At the input of an AGV's planetary gearbox, this part takes up to 10.6 N·m at 3000 rpm from a hollow steel shaft and shares it among three planets, in semi-fluid grease. The shaft is 35 mm across with a 9.97 mm bore, 14 mm deep; outward from its end face, the planets (48 teeth, module 1, 20°, profile shift −0.3, on centres 30 mm from the axis) lie from 1 to 14 mm, and a screw head on the next shaft stands at 15 mm. Production is 300 a year.

The 30 mm centre distance and the planets' 48 teeth leave 12 teeth for the sun. So few would be undercut by the hob, and a profile shift of +0.3 prevents it and balances the planets' −0.3. Each mesh carries 10.6/(3 × 0.006) = 590 N.

Hobbing needs room to run out. The gear is therefore a piece of its own, with a 10 mm shank just under the 10.1 mm root, so the hob passes over it freely. It is turned and hobbed from 16MnCr5; the teeth are carburised and the shank is ground.

The shank goes 13 mm into the shaft with 0.03 mm of interference. At a friction of 0.12 that holds roughly 60 N·m, so no key is needed. The teeth run 14.5 mm out, past the planets on both sides, and stop 0.5 mm short of the screw head.

The part in CadQuery (millimetres):

```python
"""Sun gear. The shaft's end face is at z = 152, and outward from it is toward -z."""

from math import atan, cos, degrees, hypot, pi, radians, sin, sqrt, tan
import cadquery as cq


class Spur:
    def __init__(self, module, teeth, shift=0, backlash=0.05, pressure=20):
        self.module = module
        self.teeth = teeth
        self.shift = shift
        self.backlash = backlash
        self.pressure = pressure

    @property
    def tip(self):
        return self.module * (self.teeth + 2 * self.shift + 2)

    @property
    def root(self):
        return self.module * (self.teeth + 2 * self.shift - 2.5)


def polar(radius, angle):
    return radius * cos(radians(angle)), radius * sin(radians(angle))


SUN = Spur(1, 12, 0.3)
PLANET_FROM = 138
PLANET_TO = 151
SUN_SHANK_D = 10
SUN_SHANK_TO = 165


def spur_flank(gear, root, tip, steps=4):
    """(radius, half the tooth's angle) from root to tip, for a root inside the base circle."""
    pitch, alpha = gear.module * gear.teeth / 2, radians(gear.pressure)
    base = pitch * cos(alpha)
    half = (gear.module * (pi / 2 + 2 * gear.shift * tan(alpha)) - gear.backlash) / (2 * pitch) + tan(alpha) - alpha
    roll = sqrt((tip / 2 / base) ** 2 - 1)
    flank = [(base * hypot(1, t), degrees(half - t + atan(t))) for t in (roll * k / steps for k in range(steps + 1))]
    return [(root / 2, flank[0][1])] + flank


def spur_outline(gear, tip, z=0):
    """Involute teeth, the first one on +x."""
    flank, step = spur_flank(gear, gear.root, tip), 360 / gear.teeth
    root_r, root_half = flank[0]
    outline = cq.Workplane("XY", origin=(0, 0, z)).moveTo(*polar(root_r, -root_half))
    for k in range(gear.teeth):
        a = k * step
        rising, falling = ([polar(r, a + way * half) for r, half in flank] for way in (-1, 1))
        outline = (
            outline.lineTo(*rising[1])
            .spline(rising[2:], includeCurrent=True)
            .threePointArc(polar(tip / 2, a), falling[-1])
            .spline(falling[-2:0:-1], includeCurrent=True)
            .lineTo(*falling[0])
            .threePointArc(polar(root_r, a + step / 2), polar(root_r, a + step - root_half))
        )
    return outline.close()


SUN_FROM = PLANET_FROM - 0.5
SUN_TO = PLANET_TO + 1

teeth = spur_outline(SUN, tip=SUN.tip + 0.1, z=SUN_FROM).extrude(SUN_TO - SUN_FROM)

shank = (
    cq.Workplane("XY", origin=(0, 0, SUN_TO))
    .circle(SUN_SHANK_D / 2)
    .extrude(SUN_SHANK_TO - SUN_TO)
    .faces(">Z")
    .chamfer(0.6)
)

sun = (
    cq.Workplane("XY", origin=(0, 0, SUN_FROM))
    .circle(SUN.tip / 2)
    .extrude(SUN_TO - SUN_FROM)
    .faces("<Z")
    .chamfer(0.5)
    .intersect(teeth)
    .union(shank)
)

result = sun
```
